- Left side wall of a mobile robot's base; it joins two floors to the upper deck and carries one sprung drive wheel. 360 a year, dry indoors.
- Datum: floor under the axle; x outboard, y rearward, z up. Inner face at x 139.
- Floor tops at z 106: the front one ends at y −154, the rear one starts at y 106 outboard of the wall, and at y 56 between the walls. Upper deck's underside: z 343.
- Ahead of y −152, a slot floor lies at z 166.
- Castor nut and washer on the rear floor: x 160, y 212, 24 across.
- A 90 mm motor on the axle (z 100) passes through, moving 13 up and down and 4 lengthways.
- Holes (y, z): pivot M12 (−149.2, 54.4); stop M10 (−76.5, 76.6); spring bracket M6 (−26.5, 241.4), (−57.1, 232.1); amplifier M4 (−137, 186), (−83, 186).
- 4.8 rivets: floors x 160, y −221/−199/−177/120/160/242/286; upper deck x 160, y −135/−30/80/235; bulkhead y 36, z 185/250/315; shelf (−96, 238), (−81, 254); cover brackets y 277, z 124.9/141.9/244.9/261.9.
- 16 mm cable holes: (−20, 295), (−175, 145).
- Hand access to fuses inside, high up ahead of the axle.
- A key passes up through a 10 mm hole in the upper deck at x 165, y 0, to a screw in the plinth of the tower above.
- A steel cross bar, 25 mm in diameter, stands between the pivots of both side walls; the pivot screws go into its ends.
- Loads: 300 N lengthways at the tyre, x 195; spring 150 N; front castor 100 N at y −202.

On this side, only the wall bridges the two floors, and it must also reach down to a pivot 54 mm above the ground. One laser-cut blank of 4 mm 5052 does both, and this alloy folds without cracking.

Flanges with 22 mm of flat fold outward for the rivets. The lower one is split into three: it leaves the wheel bay free, and a gap from y 172 to 228 clears the castor nut.

The arch is 116 mm wide and rises to z 164. The motor's top reaches 100 + 45 + 13 = 158, so 6 mm remain.

A toe runs down to z 36 and leaves 12 mm of metal under the pivot hole. The hand window measures 90 × 58 mm. Below it about 102 mm of depth remains, and the castor's load bends that with 100 × 157 / (4 × 102²/6) = 2.3 MPa. Just ahead of y −152 the wall is only 50 mm deep, and the same load makes 100 × 50 / (4 × 50²/6) = 3 MPa there. Both are slight for 5052. A second, larger window lies further back.

CAD program (CadQuery, mm):

```python
"""Left wall."""

import math
import cadquery as cq

SKIRT_Z = 50
SEAM = 1.2
DISC_Z, SLOT_H = 202, 44  # light discs and laser slot share one height
SLOT_HIGH = DISC_Z + SLOT_H / 2
HATCH_Z = 338
CROWN_Z = (SKIRT_Z + HATCH_Z - SEAM) / 2
BRACKET_RIVET = (-21, 8.5)
REAR_SEAT_Y = 298
REAR_LUG_STEP = 60
THICK = 4
PLATE = 6
DECK_Z = 100
UPPER_Z = 343
FLOOR_Z = DECK_Z + PLATE
WALL_X, WALL_BEND, WALL_FLANGE = 139, 5, 22
WALL_OUT = WALL_X + THICK
WALL_NOSE, WALL_FRONT, WALL_REAR, WALL_TOE, WALL_LOW, ARCH_Y, ARCH_Z = -232, -152, 300, -167, 36, 58, 164
WALL_TABS = ((WALL_NOSE, -166), (108, 172), (228, WALL_REAR))
FLANGE_RIVET_X, FRONT_RIVET_Y, REAR_RIVET_Y, UPPER_RIVET_Y = 160, (-221, -199, -177), (120, 160, 242, 286), (-135, -30, 80, 235)
BULKHEAD_Y = 52
BULKHEAD_RIVET_Z = (185, 250, 315)
SHELF_RIVET_AT = ((-96, 14), (-81, 30))
LINER_POST = 60
LINER_Z = FLOOR_Z + LINER_POST
GROMMET_HOLE = 16
WALL_GROMMETS = ((-20, 295), (-175, 145))
WHEEL_D = 200
AXLE_Z = WHEEL_D / 2
ARM_L, ARM_DROP = 156, 17  # the pivot lies low, so that driving and braking move little load on or off the wheel
ARM_PAD = 52
STOP_X = 80
SPRING = dict(wire=2.4, outer=24, active_coils=11, free_length=102, fitted_length=66)  # 110 N; with the weight of its drive, a wheel bears 170 N
SEAT_T = 3
ANGLE_BOLT = (16, 19)
SPRING_Z = ARM_PAD + SEAT_T
ANGLE_Z = SPRING_Z + SPRING["fitted_length"] + SEAT_T
SIDES = (1, -1)
CLEAR = {3: 3.4, 4: 4.5, 5: 5.5, 6: 6.6, 12: 12.5}
RIVET_HOLE = 5.1


def suspension(y, z):
    """The place on the wall of a point given from the axle, along and across the dropped arm."""
    drop = math.radians(ARM_DROP)
    return (y * math.cos(drop) - z * math.sin(drop), AXLE_Z + y * math.sin(drop) + z * math.cos(drop))


# Places on the wall, as (y, z)
BULKHEAD_RIVETS = [(BULKHEAD_Y - 16, z) for z in BULKHEAD_RIVET_Z]
SHELF_RIVETS = [(y, SLOT_HIGH + z) for y, z in SHELF_RIVET_AT]
REAR_BRACKET_RIVETS = [(REAR_SEAT_Y + BRACKET_RIVET[0], CROWN_Z + k * REAR_LUG_STEP + s * BRACKET_RIVET[1]) for k in (1, -1) for s in SIDES]
AMPLIFIER_SCREWS = [(-110 + y, 186) for y in (-27, 27)]
ANGLE_HOLES = [suspension(s * ANGLE_BOLT[0], ANGLE_Z + ANGLE_BOLT[1]) for s in SIDES]
PIVOT, STOP = suspension(-ARM_L, 0), suspension(-STOP_X, 0)


def web():
    return cq.Workplane("YZ", origin=(WALL_X, 0, 0))


def span(y0, y1, z0, z1, radius):
    """A rounded rectangular window by its edges."""
    return web().center((y0 + y1) / 2, (z0 + z1) / 2).rect(y1 - y0, z1 - z0).extrude(THICK).edges("|X").fillet(radius)


def holes(places, d):
    return web().pushPoints(places).circle(d / 2).extrude(THICK)


def flange(front, rear, z, up):
    """A square flange with its bend, a straight length and round corners. It starts from the web's edge at z."""
    outer = WALL_BEND + THICK
    x, tip, k = WALL_X + outer, WALL_X + outer + WALL_FLANGE, math.sqrt(0.5)
    return (
        cq.Workplane("XZ", origin=(0, rear, 0))
        .moveTo(WALL_X, z)
        .threePointArc((x - k * outer, z + up * k * outer), (x, z + up * outer))
        .lineTo(tip, z + up * outer)
        .lineTo(tip, z + up * WALL_BEND)
        .lineTo(x, z + up * WALL_BEND)
        .threePointArc((x - k * WALL_BEND, z + up * k * WALL_BEND), (WALL_OUT, z))
        .close()
        .extrude(rear - front)
        .edges("|Z")
        .edges(">X")
        .fillet(3)
    )


def make_left_wall():
    low, high = FLOOR_Z + WALL_BEND + THICK, UPPER_Z - WALL_BEND - THICK
    toe = [(WALL_FRONT, low, 3), (WALL_FRONT, DECK_Z - 8, 10), (WALL_TOE, DECK_Z - 30, 20), (WALL_TOE, WALL_LOW, 18), (WALL_TOE + 40, WALL_LOW, 20), (-ARCH_Y, WALL_LOW + 22, 10)]
    arch = [*toe, (-ARCH_Y, ARCH_Z, 40), (ARCH_Y, ARCH_Z, 40), (ARCH_Y, low, 3)]
    corners = [(WALL_NOSE, low), *arch, (WALL_REAR, low), (WALL_REAR, high), (WALL_FRONT, high), (WALL_FRONT, LINER_Z - 1, 4), (WALL_NOSE, LINER_Z - 1, 6)]

    wall = web().polyline([corner[:2] for corner in corners]).close().extrude(THICK)
    for y, z, radius in (corner for corner in corners if len(corner) > 2):
        wall = wall.edges("|X").edges(cq.selectors.NearestToPointSelector((WALL_X + THICK / 2, y, z))).fillet(radius)
    wall = wall.cut(span(90, 235, 165, 290, 20))
    wall = wall.cut(span(-135, -45, 266, 324, 15))  # a hand reaches the fuses and the controller's plugs through here

    for front, rear in WALL_TABS:
        wall = wall.union(flange(front, rear, low, -1))
    wall = wall.union(flange(WALL_FRONT, WALL_REAR, high, 1))

    deck_rivets = [(FLANGE_RIVET_X, y) for y in FRONT_RIVET_Y + REAR_RIVET_Y]
    upper_rivets = [(FLANGE_RIVET_X, y) for y in UPPER_RIVET_Y]
    upper = cq.Workplane("XY", origin=(0, 0, UPPER_Z - THICK))
    wall = wall.cut(cq.Workplane("XY", origin=(0, 0, FLOOR_Z)).pushPoints(deck_rivets).circle(RIVET_HOLE / 2).extrude(THICK))
    wall = wall.cut(upper.pushPoints(upper_rivets).circle(RIVET_HOLE / 2).extrude(THICK))
    wall = wall.cut(holes(BULKHEAD_RIVETS + SHELF_RIVETS + REAR_BRACKET_RIVETS, RIVET_HOLE))
    wall = wall.cut(holes(AMPLIFIER_SCREWS, CLEAR[4]))
    wall = wall.cut(holes(ANGLE_HOLES, 6.2))
    wall = wall.cut(holes([STOP], 10.2))
    wall = wall.cut(upper.moveTo(WALL_OUT + WALL_BEND + WALL_FLANGE, 0).circle(9).extrude(THICK))  # a key passes here to the plinth's screw
    wall = wall.cut(holes([PIVOT], 12.2))
    return wall.cut(holes(WALL_GROMMETS, GROMMET_HOLE))


result = make_left_wall()
```
